A microplate reader warms its plate in a closed metal chamber. This part insulates the top of the chamber's hood, where two foil heaters are stuck.

Positions are x from the hood's centreline and y from its front face.

- Hood top: flat over x ±192, y 6 to 339. Chamber at 55 °C, room at 20 °C; bare metal loses about 10 W/m²K.
- Surface may reach 80 °C before a thermal cut-out opens.
- Probe head: x -24 to 62, y 32 to 160. It comes down to 5 mm above the hood.
- Column behind it: x -10 to 60, y 121 to 186.
- Thermal cut-out at (-75, 198), 31 mm long, must sit on bare metal.
- Shipping screw at (-29, 223), with a 20 mm head turned by fingers.
- Heater leads rise at (-55, 165) and (140, 165).
- 400 a year.

The hood top has to lose little heat, yet several things stand on it or come down to it. A 10 mm foam sheet, 380 x 330 mm, covers the flat and stops short of the bends. Its net area is 0.108 m². With foam of 0.04 W/mK, the loss is 1/(0.010/0.04 + 1/10) = 2.9 W/m²K, so 0.108 x 2.9 x 35 = 11 W. Bare metal would lose 38 W. The foam grade must be rated for 80 °C.

The 92 x 161 mm window is needed because the probe head stops 5 mm above the hood, lower than the foam's top. It leaves 3 mm beside and in front of the head, and 4 mm behind the column.

One 36 mm hole clears the cut-out's ears; another leaves 8 mm for fingertips around the shipping screw's head. Two 14 mm holes pass the heater leads.

Every edge is a plain cut through flat sheet, so a steel-rule die makes it in one stroke, and that tool is cheap enough for 400 a year.

The model, in CadQuery:

```python
"""Hood blanket.

x = 0 is the hood's centreline, and z = 0 its top. y = 0 lies 18 mm behind the hood's front face, so y here is 18 less than in the brief.
"""

import cadquery as cq

DECK_HALF = 195
DECK_REAR = 324
HOOD_FRONT = -18
HEATER_X = (-75, 120)
HEATER_Y = 85
CUTOUT = (-75, 180)
HEATER_TAB = (20, 62)
BLANKET = 10
LANE = -59
HOME = 115
RAIL_H = 13
LOCK = (30, 90)
PROBE_X = -4
PROBE_Y = 78
HEAD_BACK = 72

COLUMN_Y = PROBE_Y + HEAD_BACK + RAIL_H
LOCK_AT = (LANE + LOCK[0], HOME + LOCK[1])


def box(x0, x1, y0, y1, z0, z1, r):
    """A block between those planes, its upright corners rounded by r."""
    return (
        cq.Workplane("XY", origin=((x0 + x1) / 2, (y0 + y1) / 2, z0))
        .rect(x1 - x0, y1 - y0)
        .extrude(z1 - z0)
        .edges("|Z")
        .fillet(r)
    )


blanket = (
    box(5 - DECK_HALF, DECK_HALF - 5, HOOD_FRONT + 8, DECK_REAR - 4, 0, BLANKET, 5)
    .cut(box(PROBE_X - 23, PROBE_X + 69, PROBE_Y - 67, COLUMN_Y + 9, 0, BLANKET, 5))
    .faces(">Z")
    .workplane(origin=(0, 0, BLANKET))
    .pushPoints([CUTOUT, LOCK_AT])
    .hole(36)
    .faces(">Z")
    .workplane(origin=(0, 0, BLANKET))
    .pushPoints([(x + HEATER_TAB[0], HEATER_Y + HEATER_TAB[1]) for x in HEATER_X])
    .hole(14)
)

result = blanket
```
